A benchtop vacuum plasma cleaner of about 55 kg stands on four rubber feet. This part is the floor of its cabinet and ties the surrounding pieces together. Positions are from the cabinet's middle (x), front (y) and underside (h), in mm.

- Shell round front and sides: inside faces at x ±260.5 and y 1.5, inside corner radius 28.5. It is joined permanently to the floor.
- Three bearers, hat sections 512 long and 70 wide over their brims, are spot-welded across the floor at y 85, 240 and 395. Each is hollow underneath, 36 wide and 28 high.
- Feet: M6 screws from below at x ±243, y 38 and 395.
- Removable rear panel: inside face at y 458.5, M5 screws at x 0 and 214, h 25.
- A post stands on the floor at the rear left, from x -200 to -232.
- Four earth leads with M5 lugs, between the middle and rear bearers.
- Load: 600 N, with 2 kg on each of three shelves. On an uneven bench two feet may take it all, 300 N each.
- Dry room, 5 to 40 °C. 200 a year.

The floor must join shell, bearers, feet and rear panel, so I make it a tray: one laser-cut blank of 2 mm DC01 with its edges folded up. The lips give the shell something to be spot-welded to without separate angles. At 200 a year a pressing tool would not pay.

The side lips measure 520.8 mm over their outer faces. That leaves 0.1 mm to the shell on each side, so the tray goes in and the laps still lie close for welding. Front and side lips are 15 mm high. The rear one is 36 mm, because the panel's screws sit at 25 mm, above the top of a 15 mm lip. It ends at x -198, beside the post.

Notches 2 mm wide at the ends of the folds keep the bends out of the corners. Holes of 8.7 and 6.4 mm take M6 and M5 press nuts, since 2 mm of sheet is too thin for good threads. The rear feet's nuts stand 4 mm high inside the rear bearer, so they are pressed in before it is welded on. Four 5 mm holes at y 318 take the earth studs, clear of both bearers. Powder coating follows welding. All threads, and a circle of 12 mm round each earth stud, are masked for it, because paint there would insulate the earth leads from the floor.

The part in CadQuery (millimetres):

```python
"""Base. A tray: the shell is spot-welded to its front and side lips, and the rear panel is screwed to its tail."""

import cadquery as cq

CAB_W = 524
CAB_D = 460
CORNER_R = 30
CHEEK_W = 32
SKIN_T = 1.5
FRAME_T = 2
RELIEF = 2
PANEL_W = CAB_W - 2 * CHEEK_W
FOOT_X = 243
FOOT_Y = (38, 395)
BASE_LIP, BASE_TAIL = 15, 36
EARTH_AT = (-185, 318)
EARTH_STUDS = (30, 1, 4, 1)
POST_X = 200
REAR_SCREW_X = 214
REAR_SCREW_H = (25, 302, 470)
CLINCH = {3: (4.2, 6.3, 1.5), 4: (5.4, 7.9, 2), 5: (6.4, 8.7, 2), 6: (8.7, 11, 4)}  # hole, body, height

TAIL_SCREWS = [(x, REAR_SCREW_H[0]) for x in (-REAR_SCREW_X, 0)]
FEET = [(x, y) for x in (-FOOT_X, FOOT_X) for y in FOOT_Y]

inset, rear, middle = SKIN_T + 0.1, CAB_D - SKIN_T, (0, CAB_D / 2, 0)
half_w, half_d, bend = CAB_W / 2, CAB_D / 2, 2 * FRAME_T
# Each lip: its turn from the rear, reach from the middle, both ends and height
lips = [
    (0, half_d - SKIN_T, -POST_X, PANEL_W / 2, BASE_TAIL),
    (180, half_d - inset, CORNER_R - half_w, half_w - CORNER_R, BASE_LIP),
    *[(turn, half_w - inset, CORNER_R - half_d, half_d - CORNER_R, BASE_LIP) for turn in (90, 270)],
]

part = (
    cq.Workplane("XY")
    .box(CAB_W - 2 * inset, CAB_D - 2 * inset, FRAME_T, centered=(True, True, False))
    .edges("|Z")
    .fillet(CORNER_R - inset)
    .translate(middle)
)

for turn, reach, start, end, high in lips:
    gap = (
        cq.Workplane("XY", origin=(start, reach - bend - 1, 0))
        .box(end - start, bend + 2, FRAME_T, centered=False)
        .rotate((0, 0, 0), (0, 0, 1), turn)
        .translate(middle)
    )
    lip = (
        cq.Workplane("YZ", origin=(start + RELIEF, reach, 0))
        .moveTo(-bend - 2, 0)
        .lineTo(-bend, 0)
        .tangentArcPoint((0, bend), relative=False)
        .lineTo(0, high)
        .lineTo(-FRAME_T, high)
        .lineTo(-FRAME_T, bend)
        .tangentArcPoint((-bend, FRAME_T), relative=False)
        .lineTo(-bend - 2, FRAME_T)
        .close()
        .extrude(end - start - 2 * RELIEF)
        .rotate((0, 0, 0), (0, 0, 1), turn)
        .translate(middle)
    )
    part = part.cut(gap).union(lip)

tail_holes = (
    cq.Workplane("XZ", origin=(0, rear, 0))
    .pushPoints([(-x, h) for x, h in TAIL_SCREWS])
    .circle(CLINCH[5][0] / 2)
    .extrude(FRAME_T)
)
foot_holes = cq.Workplane("XY").pushPoints(FEET).circle(CLINCH[6][0] / 2).extrude(FRAME_T)
# to the deck, the inlet, the rear panel, the chamber
earth_holes = (
    cq.Workplane("XY", origin=(*EARTH_AT, 0))
    .rarray(*EARTH_STUDS)
    .circle(5 / 2)
    .extrude(FRAME_T)
)

result = part.cut(tail_holes).cut(foot_holes).cut(earth_holes)
```
